- Body-side wall of a toy robot's left arm, with the shoulder swivel.
- Datum: shoulder axis, at this part's outer rim; z points into the arm.
- Body socket: 11.4 mm across, 1.0 deep; flat land 16 across, 9 one way. Magnet 1.2 behind its floor.
- Arm cup, in ABS: joint at z = 2.5, wall 1.5, ridges 0.4 high. Edge: arcs of 14.5 at (0, 0), 11.75 at (-37, 0), 2 at (-17, -23); hollows of 4.5 at (-20.5, -3), 5 at (-35, -17). Tubes of 2.8 bore at (-37, 0), (-16, -16).
- In the cup, ending at the joint: a sleeve, 8.9 bore and 10.9 outside, on the axis; six spokes 0.9 thick to radius 13.75, every 60 degrees from -9.
- Magnet disc 8 x 3, stopped at z = 3.2.
- Friction must hold the 14 g arm level. 1 kg from 100 mm on the swivel.
- Yearly need: 100,000.

Friction has to hold the arm, so the pull must stay high and act at a large radius. The pad is 15 mm across and stands 0.2 mm proud. Inside it a spigot 11 mm across and 0.8 high centres the swivel and clears the socket's floor by 0.2 mm. The disc sits in a bore of 8.2 mm right down in the spigot, with 0.9 mm of wall before it, which puts the two magnets 2.3 mm apart.

Round the bore a collar rises to the joint, where the cup's sleeve is welded on and shuts the disc in. The spokes need the same footing, so six narrow lands stand under them, and the locating lip has a gap wherever a spoke passes.

It is injection moulded in ABS to weld to the cup. Pad, bore, lip and pins all point along one pull, so the mould needs no slide. The plate between them is 1.5 mm thick.

The model, in FreeCAD:

```python
"""Left arm lid."""

import math

import FreeCAD as App
import Part
from FreeCAD import Vector

WALL = 1.5  # head, arms and feet
RIB = 0.9  # at the tip
WELD_RIB = 1  # at the tip of a rib or sleeve that is welded
DRAFT = 1
RIB_DRAFT = 0.5
LEAST_CORNER = 0.9
ROOT_R = 0.4  # inside corners
LEAD_IN = 0.3
PLAY = 0.15  # a side, between the two mouldings of a block
TUBE_BORE = 2.8
PIN_LENGTH = 3
MAGNET_SEAT_D = 8.2
MAGNET_SKIN = 0.9  # the wall over a limb's magnet
SLEEVE_BORE = 8.9  # the tube that shuts a limb's magnet in and props its spigot
PAD_D = 15  # thrust ring
PAD_H = 0.2  # above all else on that side of its block
SPIGOT_D = 11
SPIGOT_H = 0.8
SEAM = 2.5
EDGE_R = 1
RIM_W = 1.5
PANEL_DEPTH = 0.5
PANEL_SLOPE = 25
LIP_H = 2
LIP_W = 1.1
LIP_DRAFT = 3
LID_INSIDE = PANEL_DEPTH + WALL
LIMB_MAGNET_Z = MAGNET_SKIN - SPIGOT_H - PAD_H
SHOULDER = (0, 0, 14.5)
CROOK = (-20.5, -3, -4.5)
HAND = (-37, 0, 23.5 / 2)
WRIST = (-35, -17, -5)
ELBOW = (-17, -23, 2)
ARM = [SHOULDER, CROOK, HAND, WRIST, ELBOW]
ARM_PINS = [HAND[:2], (-16, -16)]
SPOKES = 6
SPOKE_START = -9  # degrees; one spoke then meets each of the lobe's two straight flanks
SPOKE_FROM = (SLEEVE_BORE + WELD_RIB) / 2
SPOKE_TO = SHOULDER[2] - WALL / 2
SPOKE_CORNER_R = 0.5  # up the wall and the sleeve

ORIGIN = Vector(0, 0, 0)
UP = Vector(0, 0, 1)


def lean(height, angle=DRAFT):
    """How far a drafted wall moves in over its height."""
    return height * math.tan(math.radians(angle))


def heading(angle):
    """The level unit vector at an angle in radians."""
    return Vector(math.cos(angle), math.sin(angle), 0)


def outline(circles, inset=0.0):
    """The arcs round the circles, drawn in by inset, as (centre, radius, first angle, sweep); tangents join them."""
    rounds = [(Vector(x, y, 0), r) for x, y, r in circles]
    normals = []
    for (a, ra), (b, rb) in zip(rounds, rounds[1:] + rounds[:1]):
        way = b - a
        normals.append(math.atan2(way.y, way.x) - math.acos((ra - rb) / way.Length))
    arcs = []
    for (centre, r), before, after in zip(rounds, normals[-1:] + normals[:-1], normals):
        radius = max(r - inset, LEAST_CORNER) if r > 0 else r - inset
        shift = (radius - r + inset) / (1 + math.cos(after - before))
        centre = centre - (heading(before) + heading(after)) * shift
        if r > 0:
            sweep = (after - before) % (2 * math.pi)
        else:
            sweep = -((before - after) % (2 * math.pi))
        arcs.append((centre, radius, before, sweep))
    return arcs


def drafted(arcs, z, height, angle=DRAFT):
    """The solid on an outline at z, its walls leaning in over a height that may go up or down."""
    wires = []
    for level, inset in ((z, 0), (z + height, lean(abs(height), angle))):
        ring = [
            [centre + heading(first + sweep * t) * (radius - inset) + Vector(0, 0, level) for t in (0, 0.5, 1)]
            for centre, radius, first, sweep in arcs
        ]
        edges = []
        for (start, middle, end), following in zip(ring, ring[1:] + ring[:1]):
            edges.append(Part.Arc(start, middle, end).toShape())
            edges.append(Part.LineSegment(end, following[0]).toShape())
        wires.append(Part.Wire(edges))
    return Part.makeLoft(wires, True, True)


def edges_at(part, z):
    """The edges that lie level at height z."""
    return [
        e for e in part.Edges
        if abs(e.CenterOfMass.z - z) < 0.01 and all(abs(v.Z - z) < 0.01 for v in e.Vertexes)
    ]


def turned(*points, start=0):
    """A solid of revolution about z, from the (radius, z) corners of its side; its seam is at start degrees."""
    corners = [(0, points[0][1]), *points, (0, points[-1][1]), (0, points[0][1])]
    side = Part.Face(Part.makePolygon([Vector(r, 0, z) for r, z in corners]))
    solid = side.revolve(ORIGIN, UP, 360)
    solid.rotate(ORIGIN, UP, start)
    return solid


def bar(size, inset, z, height):
    """A rectangular bar centred on z, from its size at z, drawn in by inset over its height."""
    wires = []
    for level, margin in ((z, 0), (z + height, -inset)):
        x, y = [side / 2 for side in grown(size, margin)]
        corners = [(-x, -y), (x, -y), (x, y), (-x, y), (-x, -y)]
        wires.append(Part.makePolygon([Vector(px, py, level) for px, py in corners]))
    return Part.makeLoft(wires, True, True)


def pin(length, proud=PIN_LENGTH, play=PLAY):
    """A cross-shaped pin from its root at z = 0 up to its tip, which stands proud of the seam."""
    tip, web = TUBE_BORE / 2 - play - lean(proud, RIB_DRAFT), RIB + 2 * lean(length, RIB_DRAFT)
    inset = lean(length, RIB_DRAFT)
    cross = bar((2 * TUBE_BORE, web), inset, 0, length).fuse(bar((web, 2 * TUBE_BORE), inset, 0, length))
    envelope = turned((tip + inset, 0), (tip, length - 2 * LEAD_IN), (tip - LEAD_IN, length), start=45)
    return cross.removeSplitter().common(envelope).removeSplitter()


def spokes(margin, inset, z, height, size=(SPOKE_TO - SPOKE_FROM, RIB)):
    """Bars on the outlines of an arm's spokes at their tips, grown by margin at z and drawn in by inset over the height."""
    spoke = bar(grown(size, margin), inset, z, height)
    spoke.translate(Vector((SPOKE_FROM + SPOKE_TO) / 2, 0, 0))
    return [spoke.rotated(ORIGIN, UP, SPOKE_START + i * 360 / SPOKES) for i in range(SPOKES)]


def spigot(pad_h):
    """The male joining face: the pad's thrust ring at z = 0, the spigot below it, the pad's root at pad_h."""
    return turned(
        (SPIGOT_D / 2 - LEAD_IN, -SPIGOT_H),
        (SPIGOT_D / 2, LEAD_IN - SPIGOT_H),
        (SPIGOT_D / 2, 0),
        (PAD_D / 2, 0),
        (PAD_D / 2 + lean(pad_h), pad_h),
    )


def lid(circles, pins):
    """A flat lid with a sunk panel, a weld land, a lip, two pins, and the joining face with its magnet seat."""
    part = drafted(outline(circles), SEAM, -SEAM)
    part = part.makeFillet(EDGE_R, edges_at(part, 0))
    part = part.cut(drafted(outline(circles, RIM_W), 0, PANEL_DEPTH, PANEL_SLOPE))
    part = part.makeFillet(ROOT_R, edges_at(part, PANEL_DEPTH))
    # Inside; the gap beside the lip takes the weld's flash
    part = part.fuse(drafted(outline(circles, WALL + PLAY), SEAM, LIP_H, LIP_DRAFT)).removeSplitter()
    part = part.cut(drafted(outline(circles, WALL + PLAY + LIP_W), SEAM + LIP_H, LID_INSIDE - SEAM - LIP_H))
    part = part.makeFillet(ROOT_R, edges_at(part, LID_INSIDE))
    short_pin = pin(SEAM - LID_INSIDE + PIN_LENGTH)
    for x, y in pins:
        part = part.fuse(short_pin.translated(Vector(x, y, LID_INSIDE)))
    # Pad and spigot, the collar that the cup's sleeve is welded to, and the magnet's seat
    part = part.fuse(spigot(PANEL_DEPTH + PAD_H).translated(Vector(0, 0, -PAD_H)))
    bore, collar = MAGNET_SEAT_D / 2, SLEEVE_BORE / 2 + WELD_RIB + PLAY
    part = part.fuse(turned((collar + SEAM - LID_INSIDE, LID_INSIDE), (collar, SEAM), start=SPOKE_START))
    part = part.removeSplitter()
    part = part.cut(turned((bore, LIMB_MAGNET_Z), (bore, SEAM - LEAD_IN), (bore + LEAD_IN, SEAM)))
    return part.removeSplitter()


def grown(size, margin):
    return [side + 2 * margin for side in size]


part = lid(ARM, ARM_PINS)
# The lip gives way to six lands, which the cup's spokes are welded to
draw_in = lean(LIP_H, LIP_DRAFT)
for gap in spokes(SPOKE_CORNER_R, -draw_in, SEAM, LIP_H):
    part = part.cut(gap)
for land in spokes(PLAY, lean(SEAM - LID_INSIDE, LIP_DRAFT), LID_INSIDE, SEAM - LID_INSIDE):
    part = part.fuse(land)

result = part.removeSplitter()
Part.show(result)
```
